The robot's arm is a pair of parallel tubes, 164 mm between centres. A block is fixed round each, and this part ties the blocks together so that the tubes stay level with each other.

Datum is the midpoint between the tubes, on the blocks' flat tops. Each top is 64 mm across the arm and 76 along it, centred 82 mm to the side, with four M4 threads, 7.5 mm deep, at 41 × 60 mm.

The wrist's drive sits on the left tube only and can put 70 Nm of bending into it. Each tube can stand that alone; assume that half passes across. When the arm folds back, the deck comes within 30 mm of the blocks' tops, so use no more than 20. Outdoors, 20 a year.

A flat plate is enough, and it is the cheapest part to make at this volume. It is laser-cut from 5052 at 228 × 76 mm, so it covers both blocks, with 3 mm corners.

The load twists it. If half of the 70 Nm crosses from one block to the other, a 4 mm plate sees 3 × 35,000 / (76 × 4²) = 86 MPa of shear, below the roughly 110 at which this alloy yields. At 3 mm it would be 154, which is too much.

The same 4 mm takes countersunk M4 heads: the cone is 2.25 mm deep and leaves 1.75 of straight hole under it. The eight holes are 4.5 mm and are drilled and countersunk in a jig. The plate's top is then smooth, and stands 4 mm above the blocks.

The model, in CadQuery:

```python
"""Bridge plate."""

import cadquery as cq

LEFT, RIGHT = 1, -1
SIDES = (LEFT, RIGHT)
TUBE_X = 82
BRIDGE_LENGTH = 76
BRIDGE_W = 64
BRIDGE_T = 4
BRIDGE_SCREWS = (41, 60)
CLEAR = {3: 3.4, 4: 4.5, 5: 5.5, 6: 6.6, 8: 9}
SUNK_HEAD = {3: 6.72, 4: 9, 5: 11.2, 8: 18}


def grid(width, height):
    return [(x * width / 2, y * height / 2) for x in (-1, 1) for y in (-1, 1)]


def bridge_screws():
    return [(side * TUBE_X + x, z) for side in SIDES for x, z in grid(*BRIDGE_SCREWS)]


plate = (
    cq.Workplane("XY")
    .box(2 * TUBE_X + BRIDGE_W, BRIDGE_LENGTH, BRIDGE_T, centered=(True, True, False))
    .edges("|Z")
    .fillet(3)
    .faces(">Z")
    .workplane(origin=(0, 0, BRIDGE_T))
    .pushPoints(bridge_screws())
    .cskHole(CLEAR[4], SUNK_HEAD[4], 90)
)

result = plate
```
